A robot hand spreads its index finger by 12°. This part turns the finger's pivot from a small linear drive. We need 400 a year.

Datum: the pivot's axis, and the shoulder on the pivot that the part seats against.
- The pivot ends in a stub 1.8 mm long and 5.97 mm across, with two flats 3.58 mm apart that run toward the fingertip. An M2 screw and a 5 mm washer close it from behind.
- The drive's rod moves parallel to the finger, 15 mm to the side, toward the middle finger: to the left, seen from behind with the fingertip up. The finger spreads away from it as the rod pushes. Its eye, 3.04 mm thick, lies 7.4 mm behind the shoulder and carries a 2.5 mm pin, 6 mm long. At zero spread the pin is 2 mm below the axis.
- A fixed plate lies 0.3 to 2.0 mm behind the shoulder. It is open at least 5.7 mm round the axis, and up to 12 mm from it toward the rod, where the opening ends 4.3 mm above the axis and 5.3 mm below.
- Depth free behind the shoulder, over the whole 12°: 11 mm at the pin, 10 mm at 9 mm from the axis, 6 mm at the axis and less beyond it.
- Rod force: 70 N working, 100 N stalled, both ways. The rod must not be bent sideways.

The small hub sets the material. The stub's flats pass 70 N × 15 mm = 1.05 N m over less than 5 mm of width, and 1.5 N m at stall. I estimate 340 MPa in the hub, 490 at stall, still to be tested. That is too near the yield of strong aluminium, so I mill it from 42CrMo4, quenched and tempered to a yield of at least 750 MPa. Soft annealed it yields at about 420, which is less than the hub bears at stall.

The hub is 1.9 mm thick, 0.1 more than the stub is long, so the washer clamps it. Its hole is 3.62 mm across the flats. The hub is drawn out to 10 mm along them, which leaves 1.9 mm of steel at each end of the hole.

A fork takes the pin on both sides of the eye, so the rod isn't bent toward the front or the back. But the slot slants as the lever turns. Straight along the lever, it would press the rod sideways at 12° with 70 N × tan 12° = 15 N, 21 N at stall. So I tilt it by 6°: it slants 6° one way at zero spread and 6° the other way at 12°, and presses with 70 N × tan 6° = 7 N, 11 N at stall. With friction of 0.15 in the slot that can reach 18 and 26 N. The brief allows none, and no slot in this lever can avoid it: friction alone gives 10.5 and 15 N. The lead engineer must choose before the lever is made. Either the rod may bear this, and the drive is ordered with a rod guide that bears 30 N sideways at the pin, 9.4 mm out of its case; or the pin is fixed in the fork and slides in a slot across the eye, which leaves the friction alone. I advise the guide, since the eye and this lever then stay as they are. The model below still lacks this guide: it shows only the lever. The fork is cut back to 2.3 mm behind the shoulder, 0.3 clear of the fixed plate.

The rod runs straight while the lever turns, so the pin slides along the lever between 14.87 and 15 mm. Its slot is 2.54 mm wide and lets the pin's middle move from 14.3 to 15.2 mm.

CAD program (build123d, mm):

```python
"""Index lever. The pivot's axis is x, with the shoulder at x = 0 and the back at -x; y runs toward the rod, z toward the fingertip.

FRAME_BACK and LEVER_FRONT are measured along x in the whole hand, where the shoulder lies at -11.2.
"""

import cmath
import math
from build123d import *

FRAME_BACK = -13.2
LEVERS = {"index": 15, "ring": -10, "little": -14.5}  # along y
LEVER_DROPS = {"index": 2, "ring": 2, "little": 3.5}  # of their pins under the pivots
HUB, HUB_REACH = 3.3, {"index": 1.7, "ring": 1.1, "little": 1.7}  # a hub's radius, and how far it is drawn out along its flats
LEVER_FRONT, LEVER, LEVER_ARM, LEVER_FORK = -11.2, 1.9, 3, 9.9  # thick at the hub, along the arm, over the fork
SLOT = 1.65
SLOT_TILT = 6  # degrees, half the spread: the pin's slot slants no more than this either way, and presses the rod sideways the least
TRUNNION = 6
FLATS_HOLE = 3.62
PIN = 2.5
DRIVE_THICK = 10.8
CUT = Mode.SUBTRACT


def outline(*corners):
    """A face inside a band drawn anticlockwise round corners (u, v) and circles (u, v, radius); a negative radius is a hollow."""
    stops = [(complex(c[0], c[1]), c[2] if len(c) > 2 else 0) for c in corners]
    runs, edges = [], []
    for (a, ra), (b, rb) in zip(stops, stops[1:] + stops[:1]):
        out = -1j * (b - a) / abs(b - a) * cmath.exp(1j * math.asin((ra - rb) / abs(b - a)))
        runs.append((a + ra * out, b + rb * out, out))
    for (centre, r), before, after in zip(stops, runs[-1:] + runs, runs):
        if r:
            turn = math.copysign(math.copysign(1, r) * cmath.phase(after[2] / before[2]) % math.tau, r)
            edges.append(Edge.make_three_point_arc(*[(p.real, p.imag) for p in (before[1], centre + r * before[2] * cmath.exp(0.5j * turn), after[0])]))
        edges.append(Edge.make_line(*[(p.real, p.imag) for p in after[:2]]))
    return Face(Wire(edges))


def oblong(u0, u1, v0, v1, r=0, r1=None):
    """A rectangle with corners of radius r; r1 if those at u1 differ."""
    r1 = r if r1 is None else r1
    return outline((u0 + r, v0 + r, r), (u1 - r1, v0 + r1, r1), (u1 - r1, v1 - r1, r1), (u0 + r, v1 - r, r))


def slab(face, axis, start, end, mode=Mode.ADD):
    """Extrudes a face along an axis. The face is drawn in (y, z) for x, (x, z) for y and (x, y) for z."""
    plane, way = {"x": (Plane.YZ.offset(start), (1, 0, 0)), "y": (Plane.XZ.offset(-start), (0, 1, 0)), "z": (Plane.XY.offset(start), (0, 0, 1))}[axis]
    return extrude(face.moved(plane.location), amount=end - start, dir=way, mode=mode)


SPREAD_X = FRAME_BACK - DRIVE_THICK / 2


def flats_hole():
    return oblong(-FLATS_HOLE / 2, FLATS_HOLE / 2, -TRUNNION / 2 - 0.1, TRUNNION / 2 + 0.1, 0.8)


finger = "index"

arm, drop, reach, eye = LEVERS[finger], LEVER_DROPS[finger], HUB_REACH[finger], SPREAD_X - LEVER_FRONT
way = 1 if arm > 0 else -1
slot = [(arm + way * end, -drop - end * math.tan(math.radians(SLOT_TILT))) for end in (-0.7, 0.2)]
with BuildPart() as lever:
    slab(outline(*[(0, reach, HUB), (0, -reach, HUB), (*slot[1], 2.4)][::way]), "x", -LEVER_ARM, 0)
    slab(outline(*[(arm - way * 4.8, 0.9 - drop, 1), (arm - way * 4.8, -0.9 - drop, 1), (*slot[1], 2.4)][::way]), "x", -LEVER_FORK, 0)
    for back, front in ((eye - SLOT, eye + SLOT), (FRAME_BACK - LEVER_FRONT - 0.3, 0)):  # for the eye, and for the frame's plate
        slab(oblong(*sorted((arm - way * 3.9, arm + way * 5)), -9, 9), "x", back, front, CUT)
    slab(oblong(*sorted((-way * 5, way * 2.7)), -9, 9), "x", -LEVER_ARM, -LEVER, CUT)
    slab(flats_hole(), "x", -LEVER, 0, CUT)
    slab(outline(*[(*at, PIN / 2 + 0.02) for at in slot]), "x", -LEVER_FORK, 0, CUT)

result = lever.part
```
